Inside a rover's body, a cross member ties two upright plates together. It carries the camera mast and the pivot of a levelling bar above it. Datum: the middle of its top face; x forward, y across.

- Upright plates: inner faces 416 mm apart, each with two 5.5 mm holes at x = ±15, 5 mm below the datum.
- Mast foot: 62 mm flange, M4 screws at x = ±15, y = ±20. Three 2.5 mm leads drop through its centre.
- Deck supports on top: M4 at x = 0, y = ±70 and ±130.
- Cable clips below: M4 at x = -10, y = ±84 and ±116.
- Screws of the bar's links, at y = ±177, are tightened from below through this part.
- Load: 410 N along x, either way, 18 mm above the datum at the middle.
- Ten a year.

The large force is horizontal, so the section should be wide rather than deep. Flat bar of 50 x 10 mm in 6061 lies with its width along the force. Taken as simply supported, it sees 410 N x 416 mm / 4 = 43 N m, and the stress is about 11 MPa at the mast's screw holes, the weakest section.

At this volume, sawn bar drilled and tapped in a jig is enough. A folded channel would weigh less but would need nuts or inserts at every fixing. Solid bar takes all twelve M4 threads straight through its 10 mm.

Each end has two blind M5 threads, 14 mm deep, on the bar's mid-thickness, so the upright plates pull up square against the sawn ends. Three 12 mm holes lie on the centre line: the middle one passes the mast's leads, and those at ±177 mm let a hex key reach the link screws.

CAD program (CadQuery, mm):

```python
"""Bridge. The origin is the middle of the bar, 5 mm below the datum on its top face; x is forward, y across and z up."""

import cadquery as cq


def square(a, b, x=0, y=0):
    """The corners of a rectangle a by b about (x, y)."""
    return [(x + i * a / 2, y + k * b / 2) for i in (-1, 1) for k in (-1, 1)]


PITCH = {2.5: 0.45, 3: 0.5, 4: 0.7, 5: 0.8}  # ISO metric coarse
HALF_W = 235
PANEL = 3
REST_Y = 100
REST_SCREWS = (-30, 30)
BEAM = 20
RAIL_Y = HALF_W - PANEL - BEAM / 2
INNER_Y = RAIL_Y - BEAM / 2
SUPPORT_T = 4
LEVER_Y = 182
ROD_END_B = 8  # ball width
LINK_Y = LEVER_Y - 1 - ROD_END_B / 2
BRIDGE_W = 50
BRIDGE_T = 10
BRIDGE_PITCH = 30
CLIP_SCREW = 11
CLIP_X, CLIP_YS = -21, (84, 116)  # from the middle of the bridge
MAST_BORE = 12
MAST_SCREWS = square(BRIDGE_PITCH, 40)


def tapped(d, length):
    """A blind thread along +y from the origin, drilled four pitches deeper."""
    depth = length + 4 * PITCH[d]
    core = (d - PITCH[d]) / 2
    return (
        cq.Workplane("XY")
        .polyline([
            (0, 0),
            (d / 2, 0),
            (d / 2, length),
            (core, length),
            (core, depth),
            (0, depth + 0.6 * core),
        ])
        .close()
        .revolve(360, (0, 0), (0, 1))
    )


BRIDGE_L = 2 * (INNER_Y - SUPPORT_T)
REST_POINTS = [(0, s * REST_Y + y) for s in (-1, 1) for y in REST_SCREWS]
CLIP_POINTS = [(CLIP_X + CLIP_SCREW, s * y) for s in (-1, 1) for y in CLIP_YS]

bridge = (
    cq.Workplane("XY")
    .box(BRIDGE_W, BRIDGE_L, BRIDGE_T)
    .faces(">Z")
    .workplane(origin=(0, 0, 0))
    .pushPoints(MAST_SCREWS + REST_POINTS + CLIP_POINTS)
    .hole(4)
    .faces(">Z")
    .workplane(origin=(0, 0, 0))
    .pushPoints([(0, y) for y in (-LINK_Y, 0, LINK_Y)])  # for the head's leads and the links' screws
    .hole(MAST_BORE)
)

for x in (-BRIDGE_PITCH / 2, BRIDGE_PITCH / 2):
    end_hole = tapped(5, 14).translate((x, -BRIDGE_L / 2, 0))
    bridge = bridge.cut(end_hole).cut(end_hole.mirror("XZ"))

result = bridge
```
